A lifting rod pushes on a 6 mm pin that spans the two cheeks of an arm. The rod must stay midway between them, and one of these parts on each side keeps it there.

- Cheek's inner face: 25 mm from the middle plane.
- Outer face of the rod's bush flange: 7 mm from the middle plane, 12 mm across, plastic.
- The rod turns through about 35 degrees against the arm as it lifts, so the flange mustn't be pinched.
- Side force is slight; the pin carries the lift.
- The part is held in the gap while the pin is pushed through.
- 240 a year.

The gap is 18 mm. A sleeve 17.8 mm long leaves 0.2 mm of play on each side, so the rod turns freely but can't wander.

The bore of 6.2 mm slips over the pin without reaming. The outside is 10 mm: between its lead-ins the end then bears on the 12 mm flange with a ring from 7 to 9.2 mm, a third of the flange's face, which is enough for the slight side force. It doesn't overhang the flange, and the sleeve is large enough to hold with the fingers while the pin goes in.

Two circlips on the pin would do the same job, but they need grooves near its middle, where it bends most. A loose sleeve leaves the pin plain. I drill it and part it off 6061 bar, with 0.4 mm lead-ins that help the pin find the bore, and anodise it.

The part in FreeCAD (millimetres):

```python
"""Pin sleeve. z runs along the pin toward the rod, from 0 at the cheek's inner face."""

import FreeCAD as App
import Part
from FreeCAD import Vector

EDGE = 0.4  # lead-in on turned corners
ARM_Y = 25
ROD_AF = 12

PIN_SLEEVE_L = ARM_Y - ROD_AF / 2 - 1.2
PIN_SLEEVE_D, PIN_SLEEVE_BORE = 10, 6.2

sleeve = Part.makeCylinder(PIN_SLEEVE_D / 2, PIN_SLEEVE_L)
sleeve = sleeve.cut(Part.makeCylinder(PIN_SLEEVE_BORE / 2, PIN_SLEEVE_L))
rims = [e for e in sleeve.Edges if isinstance(e.Curve, Part.Circle)]

result = sleeve.makeChamfer(EDGE, rims)
Part.show(result)
```
